An aileron is wanted for the left half of a survey aeroplane's spare wing, 4,000 a year.

Take the hinge line as datum, Y aft and X outboard from the middle of the span.
- The cut-out in the wing is 358 mm long. The wing's trailing edge lies 48 mm behind the hinge line and is 3 mm thick.
- The wing's flat underside and its top, which falls by 1 in 5, must run on over the aileron.
- It is hinged by tape along the top edge and swings 20° each way. The wing's face ahead of it is nearly upright: it lies 0.9 mm ahead of the hinge line at the bottom and 0.3 mm at the top.
- A control horn is screwed on from below at X −29, Y 17, with two screws 10 mm apart. They enter the 4.4 mm bosses of a backing plate, 17 × 12 × 2 mm, which comes from above and needs 6 mm of material under it.
- Air load at 22 m/s: about 0.07 N m about the hinge.
- It must be light, to avoid flutter.

This is a long wedge, 12.5 mm thick in front and 3 mm at the rear, so bead foam suits it and it can stay solid: about 0.11 litre, or 17 g at 150 kg/m³. Moulding gives the finished section with no sanding.

The hinge is at the top, so the lower front edge swings forward when the aileron goes down. I cut it back by a 32° bevel, which clears the 20° of travel and leaves room for tape inside the gap. The span is 354 mm, 2 mm short of the cut-out at each end, and the ends lean slightly for the mould.

A horn screwed straight into foam would tear out. For the backing plate I sink a recess from above, 18.3 × 13.3 mm at its floor, and leave 6 mm of foam beneath it, with two holes for the bosses. The plate then sits at or below the sloping top, and the screws hold the foam between two hard faces.

The model, in FreeCAD:

```python
"""Left spare aileron. Z = 0 is its flat underside, 12.6 mm below the hinge line."""

import math
import FreeCAD as App
import Part
from FreeCAD import Vector

LEFT, RIGHT = 1, -1
SIDES = (LEFT, RIGHT)
DRAFT = 2
LEAN = math.tan(math.radians(DRAFT))
GLUE = 0.1  # trimmed off each end of the span
EDGE = 3  # trailing edges
RAMP = 0.2  # rise of a section ahead of its trailing edge
HINGE_GAP = 1
BEVEL = 32
AILERON_CHORD, SPARE_AILERON_SPAN = 48, (292, 646)
SPARE_HORN_X = 440
HORN_SEAT = 17
HORN_PITCH = 10
PLATE_WIDTH = 17
PLATE_LENGTH = 12
HORN_GRIP = 6
BOSS_D = 4.4
DOWN = Vector(0, 0, -1)


def rounded_rect(x0, x1, y0, y1, z, radius):
    xa, xb, ya, yb = x0 + radius, x1 - radius, y0 + radius, y1 - radius
    up = Vector(0, 0, 1)
    return Part.Wire([
        Part.makeLine(Vector(xa, y0, z), Vector(xb, y0, z)),
        Part.makeCircle(radius, Vector(xb, ya, z), up, 270, 360),
        Part.makeLine(Vector(x1, ya, z), Vector(x1, yb, z)),
        Part.makeCircle(radius, Vector(xb, yb, z), up, 0, 90),
        Part.makeLine(Vector(xb, y1, z), Vector(xa, y1, z)),
        Part.makeCircle(radius, Vector(xa, yb, z), up, 90, 180),
        Part.makeLine(Vector(x0, yb, z), Vector(x0, ya, z)),
        Part.makeCircle(radius, Vector(xa, ya, z), up, 180, 270),
    ])


def pocket(x0, x1, y0, y1, top, depth, radius):
    """A rounded outline sunk from its top, narrowing by its draft."""
    inset = depth * LEAN
    mouth = rounded_rect(x0, x1, y0, y1, top, radius)
    floor = rounded_rect(x0 + inset, x1 - inset, y0 + inset, y1 - inset, top - depth, radius - inset)
    return Part.makeLoft([mouth, floor], True, True)


def stud(at, d, depth):
    return Part.makeCone(d / 2, d / 2 - depth * LEAN, depth, at, DOWN)


def prism(points, direction):
    return Part.Face(Part.makePolygon(points + points[:1])).extrude(direction)


def surface_section(chord, slope):
    front = HINGE_GAP / 2
    thick = EDGE + slope * (chord - front)
    return [(front, thick), (front + 0.6, thick - EDGE), (front + thick * math.tan(math.radians(BEVEL)), 0), (chord - EDGE * LEAN, 0), (chord, EDGE)]


def surface_skin(chord, span, slope):
    """A wedge about the middle of its span, hinged at its top front edge and bevelled under it."""
    section = surface_section(chord, slope)
    thick = section[0][1]
    wedge = prism([Vector(-span / 2, y, z) for y, z in section], Vector(span, 0, 0))
    low, high = -1, thick + 1
    half_low = span / 2 - GLUE + (low - thick) * LEAN
    half_high = span / 2 - GLUE + (high - thick) * LEAN
    between_ends = prism([
        Vector(-half_low, -1, low),
        Vector(half_low, -1, low),
        Vector(half_high, -1, high),
        Vector(-half_high, -1, high),
    ], Vector(0, chord + 2, 0))
    return wedge.common(between_ends)


def horn_seat(x):
    """The backing plate's recess and the holes of its bosses"""
    above = HORN_GRIP + 8
    half_width = PLATE_WIDTH / 2 + 1
    half_length = PLATE_LENGTH / 2 + 1
    recess = pocket(x - half_width, x + half_width, HORN_SEAT - half_length, HORN_SEAT + half_length, above, 8, 2.5)
    return [recess, *(stud(Vector(x + side * HORN_PITCH / 2, HORN_SEAT, above), BOSS_D + 1.2, HORN_GRIP + 9) for side in SIDES)]


def control_surface(chord, span, horn_x, slope):
    surface = surface_skin(chord, span, slope)
    for hollow in horn_seat(horn_x):
        surface = surface.cut(hollow)
    return surface.removeSplitter()


def length(ends):
    return ends[1] - ends[0]


def middle(ends):
    return sum(ends) / 2


# chord, span, place of the horn from the middle, slope of the top
result = control_surface(AILERON_CHORD, length(SPARE_AILERON_SPAN), SPARE_HORN_X - middle(SPARE_AILERON_SPAN), RAMP)
Part.show(result)
```
